A 9 g servo is mounted through a flat plate on a quadcopter, and its ears must stand 2 mm off that plate. We need the packing piece that goes between them, 500 a year. The servo's case is 22 × 12 mm, with ears 32 mm long over all and M2 screws 27.8 mm apart, centred on the case; its flat lead, 1.1 mm thick, must slip through beside the case at assembly, and the servo can stall at 0.15 N m. The camera cradle that it turns floats endwise in its far bearing, with over 4 mm to spare either way.

A closed ring is easier to fit than two loose packers, because it slips over the case and stays there while the screws go in. The 2 mm gap equals a common sheet thickness, so the ring is routed from 2 mm PA6 with no work on its faces. Stock runs up to 0.26 mm over, so the ears may stand 2.26 mm off; the cradle's float takes that up.

The window is 23.3 × 12.7 mm, which lets the case and the flat lead through. Two 2.2 mm holes take the M2 screws and leave 1.15 mm of nylon to the window. The outside measures 38 × 19 mm with 4 mm corners. It extends 3 mm beyond each ear, so the ears are supported right to their ends, and the long sides are 3.15 mm wide.

The model, in FreeCAD:

```python
"""Servo frame. Slips over the servo's case and packs its ears off the plate."""

import FreeCAD as App
import Part
from FreeCAD import Vector

T = 2  # black nylon sheet. Stock runs up to 0.26 over: it is sorted into lots, and each lot is cut with its thickest reading here
RELIEF = 0.85  # radius of the window's corners
M2_HOLE = 2.2
SERVO_L = 22
SERVO_HOLES = 27.8
SERVO_AXIS = 5.6  # from the nearer end of the case
SERVO_MID = SERVO_L / 2 - SERVO_AXIS
SERVO_SEAT = (23.3, 12.7)  # the standard cut-out for 9 g servos, which lets the flat lead by
SERVO_FRAME = (38, 19)
SIDES = (1, -1)
SERVO_SCREWS = [SERVO_MID + s * SERVO_HOLES / 2 for s in SIDES]


def rounded_block(length, width, radius):
    """Block of the sheet's thickness with rounded corners, about the middle of the servo."""
    block = Part.makeBox(length, width, T, Vector(SERVO_MID - length / 2, -width / 2, 0))
    corners = [e for e in block.Edges if e.BoundBox.ZLength > T / 2]
    return block.makeFillet(radius, corners)


def servo_seat():
    """Window and screw holes for a 9 g micro servo, about its output."""
    window = rounded_block(*SERVO_SEAT, RELIEF)
    holes = [Part.makeCylinder(M2_HOLE / 2, T, Vector(y, 0, 0)) for y in SERVO_SCREWS]
    return Part.makeCompound([window] + holes)


frame = rounded_block(*SERVO_FRAME, 4).cut(servo_seat())

result = frame
Part.show(result)
```
